This part carries the battery isolator, a fuse holder and a box of start relays behind a side door. The operator turns the isolator's key through a hand hole in that door.

The key's axis is the datum. The rear face of a 50.8 mm square frame post stands 89 mm ahead of it. The isolator bears from inside on a plane 6 mm outboard of the post's inner face. Its key is 22 mm across and stands 32 mm out from that plane; its M6 screws sit 30 mm above and below the axis. The door's inner face is 42 mm from the plane.

On the outer side go the fuse holder, centred 52 mm ahead, with M4 screws 36 mm above and below, and the relay box, 56 by 50 by 28 mm, centred 25 mm ahead and 105 mm below, with M4 screws 37 mm ahead and behind.

The three units weigh under 0.4 kg, but stiff battery cables tug at them. 15 a year.

All three units can share one flat plate, with the isolator on its inner side and the other two outside. I laser-cut it from 6.35 mm S355 and weld its front edge to the post's rear face, so it needs no bend and no bolts.

The thickness serves the threads: M6 and M4 are tapped straight into the plate, and nobody has to hold a nut behind it. It also fits the depth. The relay box ends 34 mm out from the isolator's plane, 8 mm short of the door.

The plate is 121 by 185 mm. It reaches 50 mm above the key, 135 mm below and 32 mm behind, just past the units' feet. The key passes a 24 mm hole with 1 mm all round. The two free corners are rounded to 8 mm, since hands and cables pass there.

CAD program (CadQuery, mm):

```python
"""Isolator bracket."""

import cadquery as cq

INCH = 25.4
T6 = 6.35
SIDES = (-1, 1)  # below and above the key's axis
TUBE = 2 * INCH
HOOP_X = (0, 825, 2115)
ISOLATOR_AT = (965, 1116)
FUSE_AT = -52
FUSE_FEET = [(0, -36), (0, 36)]
START_AT = (-25, -105)
START_FEET = [(-37, 0), (37, 0)]

reach = ISOLATOR_AT[0] - HOOP_X[1] - TUBE
taps = [(FUSE_AT, y) for _, y in FUSE_FEET] + [(START_AT[0] + x, START_AT[1]) for x, _ in START_FEET]

result = (
    cq.Workplane("XY")
    .polyline([(-reach, -135), (32, -135), (32, 50), (-reach, 50)])
    .close()
    .extrude(T6)
    .edges("|Z")
    .edges(">X")
    .fillet(8)
    .faces(">Z")
    .workplane(origin=(0, 0, T6))
    .pushPoints([(0, 0)])
    .hole(24)
    .pushPoints([(0, s * 30) for s in SIDES])
    .hole(6)
    .pushPoints(taps)
    .hole(4)
)
```
